A servo motor bends a robot's wrist through a pair of spur gears; this is the gear on the motor's shaft. Its mate has 61 teeth of module 2, 12 mm wide, 101 mm away, and these lie 74 to 86 mm from the motor's flange. The shaft is 22 mm thick with a 6 mm key, has a 30 mm shoulder 10 mm from the flange, ends at 55 mm and has an M8 thread in its end. Motor and gear go in together through a 110 mm opening. Peak torque is 28 Nm at up to 3,500 rpm, in grease. No pressing force may pass through the motor's bearings. Yearly need: 100.

The centre distance asks for 40 teeth: 2 × (40 + 61) / 2 = 101 mm. At 84 mm across the tips the gear passes the opening.

The mate lies beyond the shaft's end, so a 40 mm hub carries the teeth out to it. They are 20 mm wide and cover the mate's 12. The bore is ground to 22.01 mm and slides on by hand. Past the shaft it widens to 31 mm, which leaves a step for a keeper disc and its screw. With 25 kN this clamps the hub against the shoulder and holds 25,000 × 0.12 × 0.013 = 39 Nm by friction; the key backs it up. The keeper's designer is asked for 8 mm of mild steel. From the rim of the 13 mm screw head to the 23 mm edge of the step the force has a lever of 5 mm, and a disc 4 mm thick, 10.5 mm wide from its hole to its rim, would give way at 2π × 235 × 4² / 4 × 10.5 / 5 = 12,400 N. That would hold only 19 Nm, less than the peak. At 8 mm it bears 49,600 N. The wide bore is 30.5 mm deep and takes this keeper and the 8 mm screw head; an M8 × 25 screw, less the keeper and its 0.5 mm gap to the shaft, goes 16.5 mm into the shaft's centre hole. The first 6 mm of such a hole are plain, which leaves 10.5 mm in the thread; a 20 mm screw would have only 5.5 mm.

At 14.7 m/s the flanks must stay true. The gear is finish-hobbed in quenched and tempered 42CrMo4 and then nitrided, which avoids a quench afterwards. The tooth force is 28 / 0.04 = 700 N, about 70 MPa at the root.

The part in build123d (millimetres):

```python
"""B pinion. z = 0 is the hub's end on the shaft's shoulder, 10 mm from the motor's flange; +Z points away from the motor."""

import math
from collections import namedtuple
from itertools import accumulate
from build123d import *

X, Y, Z, ORIGIN = Vector(1, 0, 0), Vector(0, 1, 0), Vector(0, 0, 1), Vector(0, 0, 0)
SIDES = (-1, 1)
SHOULDER_H = 5
SEAT_STOCK, RELIEF_W, RELIEF_DEPTH = 0.4, 4, 0.5  # of a rebated seat: stock left for the grinder; groove at the foot of its shoulder
SPOT_D = 22
CASE_REAR = 1010
Stage = namedtuple("Stage", "module pinion wheel way")
R_STAGE = Stage(2, 35, 66, Z.rotate(Axis.X, 41.5))
B_STAGE = Stage(2, 40, 61, Z.rotate(Axis.X, -41.5))
T_STAGE = Stage(2, 26, 30, -Z)
BACKLASH = 0.15
Motor = namedtuple("Motor", "flange pilot circle screw shaft reach stator brake length encoder")
LARGE = Motor(180, 114.3, 200, 12, 35, 79, 160, 205, 260, 110)
SMALL = Motor(130, 110, 145, 8, 22, 55, 140, 180, 230, 90)
KEYS = {15: (5, 3, 2, 21), 22: (6, 3.5, 2.5, 32), 30: (8, 3, 2, 22), 35: (10, 5, 3, 56), 40: (12, 5, 3, 70), 45: (8, 3, 2, 22)}
PITCH = {3: 0.5, 4: 0.7, 5: 0.8, 6: 1, 8: 1.25, 10: 1.5, 12: 1.75, 16: 2, 20: 2.5}
SEATED = 0.009
GROOVES = {15: (14.3, 1.1), 35: (33, 1.6)}  # DIN 471 by shaft: diameter and width
LEAD_IN = 0.5
SPIGOT_PLAY = 0.01


def outline(corners, inset=0):
    """A closed line through corners (u, v, radius), anticlockwise, drawn in by inset."""
    spots, bends = [Vector(c[0], c[1]) for c in corners], []
    for k, spot in enumerate(spots):
        a, b = (spot - spots[k - 1]).normalized(), (spots[(k + 1) % len(spots)] - spot).normalized()
        spot += Z.cross(a + b) * (inset / (1 + a.dot(b)))
        turn = math.atan2(a.cross(b).Z, a.dot(b))
        radius = max(corners[k][2] - math.copysign(1, turn) * inset, 1) if len(corners[k]) > 2 and corners[k][2] else 0
        leg = radius * math.tan(abs(turn) / 2)
        bends.append((spot - a * leg, spot + (b - a).normalized() * radius * (1 / math.cos(turn / 2) - 1), spot + b * leg) if radius else (spot,))
    edges = []
    for k, bend in enumerate(bends):
        edges += [Edge.make_line(bends[k - 1][-1], bend[0])] if (bends[k - 1][-1] - bend[0]).length > 1e-6 else []
        edges += [Edge.make_three_point_arc(*bend)] if len(bend) > 1 else []
    return Wire(edges)


def rect(u0, u1, v0, v1, radius=0):
    return [(u0, v0, radius), (u1, v0, radius), (u1, v1, radius), (u0, v1, radius)]


def centred(width, height, radius=0):
    return rect(-width / 2, width / 2, -height / 2, height / 2, radius)


def across(axis, at):
    """The sketch plane across an axis: (x, y) across Z, (x, z) across Y, (y, z) across X."""
    return Plane.XY.offset(at) if axis == Z else Plane.XZ.offset(-at) if axis == Y else Plane.YZ.offset(at)


def facing(at, way, key=None):
    return Plane(Vector(at), x_dir=key if key is not None else Y if abs(way.X) > 0.9 else X, z_dir=way)


def slab(corners, axis, start, end, draft=0, edge=0):
    """An outline extruded along an axis, with draft and a rounded edge at its end."""
    first = across(axis, start) * outline(corners)
    if draft:
        solid = Solid.make_loft([first, across(axis, end) * outline(corners, abs(end - start) * math.tan(math.radians(draft)))], ruled=True)
    else:
        solid = Solid.extrude(Face(first), axis * (end - start))
    return solid.fillet(edge, [e for e in solid.edges() if abs(e.center().dot(axis) - end) < 1e-4]) if edge else solid


def spun(corners, way=Z, at=ORIGIN):
    """Corners (radius, height, rounding) revolved about way."""
    side = facing(at, way).x_dir
    return Solid.revolve(Plane(Vector(at), x_dir=side, z_dir=side.cross(way)) * Face(outline(corners)), 360, Axis(Vector(at), way))


def rod(d, start, end, way=Z, at=ORIGIN):
    return Solid.make_cylinder(d / 2, end - start, facing(Vector(at) + way * start, way))


Faced = namedtuple("Faced", "at way size hole boss", defaults=(0, 0))  # size: a diameter, or (length, width)
Backed = namedtuple("Backed", "at way d hub")  # the hidden face of a flange
Rebated = namedtuple("Rebated", "at way length width")  # a seat along X, with its shoulder on the +Y side; at: the middle of the corner
Flanked = namedtuple("Flanked", "at way out length height")  # a wall that the side of the cutter makes; at: the middle of its foot; out: the way it faces
Spotted = namedtuple("Spotted", "spots way d", defaults=(SPOT_D,))  # the faced tops of cast bosses
Bored = namedtuple("Bored", "at way d depth cored", defaults=(0,))
Drilled = namedtuple("Drilled", "spots way d depth head", defaults=(None,))  # head: diameter and depth of a counterbore
Tapped = namedtuple("Tapped", "spots way d depth through pitch", defaults=(False, None))
Reamed = namedtuple("Reamed", "spots way d depth through", defaults=(False,))
Keyseat = namedtuple("Keyseat", "shaft at")
Grooved = namedtuple("Grooved", "shaft at")
Recessed = namedtuple("Recessed", "d width at")  # a groove in a bore
Channelled = namedtuple("Channelled", "at way d width depth")  # a groove in a face; d: its outer wall
Turned = namedtuple("Turned", "outside inside", defaults=((),))  # steps (diameter, length) from z = 0
Gear = namedtuple("Gear", "module teeth start end blank shaft")
FACED_OFF, FACE_CORNER = 12, 25


def tools(cut):
    """What a feature takes away."""
    if isinstance(cut, Keyseat):
        width, depth, _, length = KEYS[cut.shaft]
        return [slab(rect(-width / 2, width / 2, cut.at - length / 2, cut.at + length / 2, width / 2), X, cut.shaft / 2 - depth, cut.shaft)]
    if isinstance(cut, Grooved):
        d, width = GROOVES[cut.shaft]
        return [spun(rect(d / 2, cut.shaft / 2 + 1, cut.at, cut.at + width))]
    if isinstance(cut, Recessed):
        return [rod(cut.d, cut.at, cut.at + cut.width)]
    if isinstance(cut, Channelled):
        return [spun(rect(cut.d / 2 - cut.width, cut.d / 2, -cut.depth, 1), cut.way, cut.at)]
    if isinstance(cut, Faced) and isinstance(cut.size, tuple):
        return [facing(cut.at, cut.way) * slab(centred(*cut.size, FACE_CORNER), Z, 0, FACED_OFF)]
    if isinstance(cut, Faced):
        return [spun(rect(cut.boss / 2, cut.size / 2, 0, FACED_OFF), cut.way, cut.at)]
    if isinstance(cut, Rebated):
        side = [(-cut.width, 0), (-SEAT_STOCK - RELIEF_W, 0), (-SEAT_STOCK - RELIEF_W, -RELIEF_DEPTH), (-SEAT_STOCK, -RELIEF_DEPTH), (-SEAT_STOCK, 0), (0, 0), (0, SHOULDER_H), (-cut.width, SHOULDER_H)]
        return [facing(cut.at, cut.way) * slab(side, X, -cut.length / 2, cut.length / 2)]
    if isinstance(cut, Flanked):
        return [facing(cut.at, cut.way, cut.out) * slab(rect(0, FACED_OFF, -cut.length / 2, cut.length / 2), Z, 0, cut.height + 1)]
    if isinstance(cut, Backed):
        return [spun(rect(cut.hub / 2, cut.d / 2, -FACED_OFF, 0), cut.way, cut.at)]
    if isinstance(cut, Spotted):
        return [rod(cut.d, 0, FACED_OFF, cut.way, spot) for spot in cut.spots]
    r = cut.d / 2
    if isinstance(cut, Bored):
        return [spun([(0, -cut.depth), (r, -cut.depth), (r, -LEAD_IN), (r + LEAD_IN + 0.2, 0.2), (0, 0.2)], cut.way, cut.at)]
    side = [(0, -cut.depth - 1), (r, -cut.depth - 1), (r, 1), (0, 1)]
    if isinstance(cut, Drilled) and cut.head:
        side[2:] = [(r, -cut.head[1]), (cut.head[0] / 2, -cut.head[1]), (cut.head[0] / 2, 1), (0, 1)]
    elif isinstance(cut, Tapped) and not cut.through:
        pitch = cut.pitch or PITCH[cut.d]
        core, floor = r - pitch / 2, -cut.depth - 2 * pitch
        side[:2] = [(0, floor - 0.36 * core), (core, floor), (core, -cut.depth), (r, -cut.depth)]
    elif isinstance(cut, Reamed) and not cut.through:
        side[:2] = [(0, -cut.depth - 1 - 0.6 * r), (r - 0.1, -cut.depth - 1), (r - 0.1, -cut.depth - 0.5), (r, -cut.depth - 0.5)]
    return [spun(side, cut.way, spot) for spot in cut.spots]


def machine(cuts):
    if cuts:
        add([tool for cut in cuts.values() for tool in tools(cut)], mode=Mode.SUBTRACT)


def contour(steps, side):
    """The corners (radius, z) of a turned outside (side 1) or bore (side -1), with a lead-in on each edge. A bore's step of no diameter is a web."""
    ends, corners = [0, *accumulate(length for _, length in steps)], []
    for k, (d, _) in enumerate(steps):
        for other, z, way in ((k - 1, ends[k], 1), (k + 1, ends[k + 1], -1)):
            proud = not 0 <= other < len(steps) or (d - steps[other][0]) * side > 0
            corners += [(d / 2 - side * LEAD_IN, z), (d / 2, z + way * LEAD_IN)][::way] if proud and d else [(d / 2, z)]
    return corners


def turned(sizes):
    outside = contour(sizes.outside, 1)
    return spun(outside + (contour(sizes.inside, -1)[::-1] if sizes.inside else [(0, outside[-1][1]), (0, 0)]))


def toothed(module, teeth):
    """The gaps of an involute wheel, as a ring; a tooth lies on +X."""
    pitch = module * teeth / 2
    base, root, tip = pitch * math.cos(math.radians(20)), pitch - 1.25 * module, pitch + 1.05 * module

    def spot(r, side, k, down=0, aside=0):
        roll = math.acos(min(base / r, 1))
        half = (math.pi * module / 2 - BACKLASH) / (2 * pitch) + math.tan(math.radians(20)) - math.radians(20) - math.tan(roll) + roll
        angle = 2 * math.pi * k / teeth + side * (half + aside * module / r)
        return Vector(math.cos(angle), math.sin(angle)) * (r - down * module)

    rise, run = (0.35, 0.29) if teeth > 24 else (0.5, 0.36)  # the hob's root fillet, in modules
    neck = root + rise * module
    foot, edges = max(base, neck), []
    for k in range(teeth):
        for side in SIDES:
            edges += [Edge.make_three_point_arc(*(spot(r, side, k) for r in (foot, (foot + tip) / 2, tip)))]
            edges += [Edge.make_line(spot(neck, side, k), spot(foot, side, k))] if foot > neck else []
            edges += [Edge.make_three_point_arc(*(spot(neck, side, k, *step) for step in ((0, 0), (0.71 * rise, 0.4 * run), (rise, run))))]
        edges += [Edge.make_line(spot(tip, -1, k), spot(tip, 1, k)), Edge.make_line(spot(neck, 1, k, rise, run), spot(neck, -1, k + 1, rise, run))]
    return Face(Wire.make_circle(tip + module), [Wire(edges)])


def keyway(shaft, start, end):
    width, _, over, _ = KEYS[shaft]
    return slab(rect(0, shaft / 2 + over + 0.3, -width / 2, width / 2), Z, start, end)


WRIST_STAGES = {"R": R_STAGE, "B": B_STAGE, "T": T_STAGE}


def motor_pinion(stage, motor, hub, teeth_at, width, seat=()):
    """Its ground bore slides onto the motor's keyed shaft (H6/h6). A keeper and a screw in the shaft's end clamp it against the shoulder,
    so that no force of fitting goes through the motor's bearings. teeth_at: from the motor's flange."""
    grip, before = motor.reach + KEEPER_GAP - PINION_GAP, teeth_at - PINION_GAP
    beyond = before + width - grip - sum(step[1] for step in seat)
    outside = [(hub, before), (stage.module * (stage.pinion + 2), width)] + [(hub, -beyond)] * (beyond < 0)
    inside = [(motor.shaft + SPIGOT_PLAY, grip)] + [(KEEPERS[motor.shaft][0] + 1, beyond), *seat] * (beyond > 0)
    return Gear(stage.module, stage.pinion, before, before + width, Turned(outside, inside), motor.shaft)


PINION_GAP, FACE = 10, 20  # from a motor's flange to the shoulder of its shaft; width of the wrist gears
KEEPERS, KEEPER_GAP = {SMALL.shaft: (30, 8), LARGE.shaft: (45, 8)}, 0.5  # diameter and thickness by shaft; they stand clear of its end
R_PLANE, B_PLANE, T_PLANE = 901, 924, 965  # front faces of the wrist gears, behind the wrist centre
PINIONS = {axis: motor_pinion(WRIST_STAGES[axis], SMALL, 40, CASE_REAR - plane - FACE, FACE, seat)
           for axis, plane, seat in (("R", R_PLANE, [(35 - SEATED, 11)]), ("B", B_PLANE, []), ("T", T_PLANE, []))}  # the long R pinion has a bearing under its teeth
sizes = PINIONS["B"]
cuts = {}

with BuildPart() as part:
    add(turned(sizes.blank))
    if sizes.shaft:
        add(keyway(sizes.shaft, 0, sum(length for _, length in sizes.blank.outside)), mode=Mode.SUBTRACT)
    machine(cuts)
    extrude(Plane.XY.offset(sizes.start) * toothed(sizes.module, sizes.teeth), sizes.end - sizes.start, Z, mode=Mode.SUBTRACT)

result = part.part
```
